A toy robot's hand projects a small film picture onto the floor. This part forms the image.

- Picture sharp 600 mm ahead, about 0.25 m across.
- Datum: the forearm's end plane, Z forward along the optical axis (mm).
- The surrounding bezel has a Ø6.8 bore from Z 2.2 to 5.2, and a flat seat at Z 2.2 facing backward. The part goes in from behind and is glued.
- A tab of the bezel, 3.9 from the axis on the robot's right and from Z 1 to 2.5, must keep it upright.
- The film is a disc, Ø8.3, with a flat 3.65 from its centre, also on the robot's right. It must sit at the right distance, upright, without adjustment in assembly.
- A cup with the lamp slides over this part from behind, holding the film. Its inside is Ø8.5 with a flat at 3.75, 4 deep. The lamp, Ø3, shines through a Ø3.0 hole in its floor.
- Dry, indoors; it gets knocked. 100,000 a year.

"Without adjustment" means that lens and film distance must come from one piece, so the lens has a skirt that ends exactly at the film.

Transparent polycarbonate, tinted red (index 1.585), stands knocks, and can be moulded with the optical faces polished in the steel. The front is a sphere of 7.4 mm radius and the back is flat, so f = 7.4/0.585 = 12.6 mm. The lens is 2.8 mm thick. For a picture at 600 mm the film must lie at Z −8.95, which includes 0.27 mm beyond the focus. The enlargement is 600/12.6, about 47. The skirt's 5.2 mm opening passes a picture of 5.2 × 600/12.6 = 248 mm, about 0.25 m. But a Ø3.0 hole in the cup's floor lights only 3.0 mm of the film, which makes a picture of 0.14 m, 0.11 m short of the brief. A lens of shorter focus would enlarge those 3.0 mm enough, but blur them several times as much. The cup's designer is therefore asked for a 5 mm lamp, in a hole that is 5.2 mm wide at the film. The lamp's tube, 7.6 mm outside, stays narrower than the cup, and the film still rests on a ledge at least 1 mm wide. Until the cup has that hole, the picture stays at 0.14 m.

The lens itself is 6.7 mm across and fills the bezel's bore. A flange from Z 1 to 2.2 lies on the seat and takes the glue. Its flat, 3.8 mm from the axis on the robot's right, meets the bezel's tab. The skirt has a flat on the same side, so the cup can only go on upright. The film also fits the cup face about, and as its flat is at the picture's side, that would turn the picture upside down. The film's designer is therefore asked for a letter F, 1 mm high, printed on its rim, outside the skirt's opening, that reads the right way round from the lens. The program below models only the lens, which suits both changes as it is.

CAD program (FreeCAD, mm):

```python
"""Hand lens. The projector's plano-convex objective, glued into the bezel from behind; its skirt holds the slide at the focus. Y points to the robot's right."""

import math
import FreeCAD as App
import Part
from FreeCAD import Vector

PIN_DRAFT = 0.6
HAND_LENS_R = 3.4
OBJECTIVE = (2.2, 5, 7.4)  # the hand lens: flat back, vertex and radius of its face
PC_INDEX = 1.585
FOCAL = OBJECTIVE[2] / (PC_INDEX - 1)
THROWN_TO = 600  # to the floor ahead
SLIDE_Z = OBJECTIVE[0] + (OBJECTIVE[1] - OBJECTIVE[0]) / PC_INDEX - FOCAL - FOCAL ** 2 / THROWN_TO
SLIDE_R = 4.2
SLIDE_FLAT = 3.8  # keeps its image upright


def post(x, y, d, z0, z1, draft=PIN_DRAFT):
    """A round post or hole, d across at z1 and wider by the draft at z0."""
    wide = d / 2 + abs(z1 - z0) * math.tan(math.radians(draft))
    return Part.makeCone(wide, d / 2, abs(z1 - z0), Vector(x, y, z0), Vector(0, 0, z1 - z0))


def flatted(r, flat, z):
    """The outline of a disc with a flat toward +Y, at height z."""
    x = math.sqrt(r ** 2 - flat ** 2)
    left, right = Vector(-x, flat, z), Vector(x, flat, z)
    arc = Part.Arc(left, Vector(0, -r, z), right)
    return Part.Wire([arc.toShape(), Part.LineSegment(right, left).toShape()])


back, vertex, radius = OBJECTIVE
r = HAND_LENS_R - 0.05
lens = Part.makeCylinder(r, vertex - 1, Vector(0, 0, 1))
lens = lens.common(Part.makeSphere(radius, Vector(0, 0, vertex - radius)))

flange = Part.Face(flatted(SLIDE_R + 0.7, SLIDE_FLAT, 1)).extrude(Vector(0, 0, back - 1))

grow = (1 - SLIDE_Z) * math.tan(math.radians(PIN_DRAFT / 1.2))
skirt = Part.makeLoft([
    flatted(SLIDE_R, SLIDE_FLAT - 0.1, SLIDE_Z),
    flatted(SLIDE_R + grow, SLIDE_FLAT - 0.1 + grow, 1),
], True, True)

lens = lens.fuse(flange).fuse(skirt).removeSplitter()
lens = lens.cut(post(0, 0, 5, SLIDE_Z, back))

result = lens
Part.show(result)
```
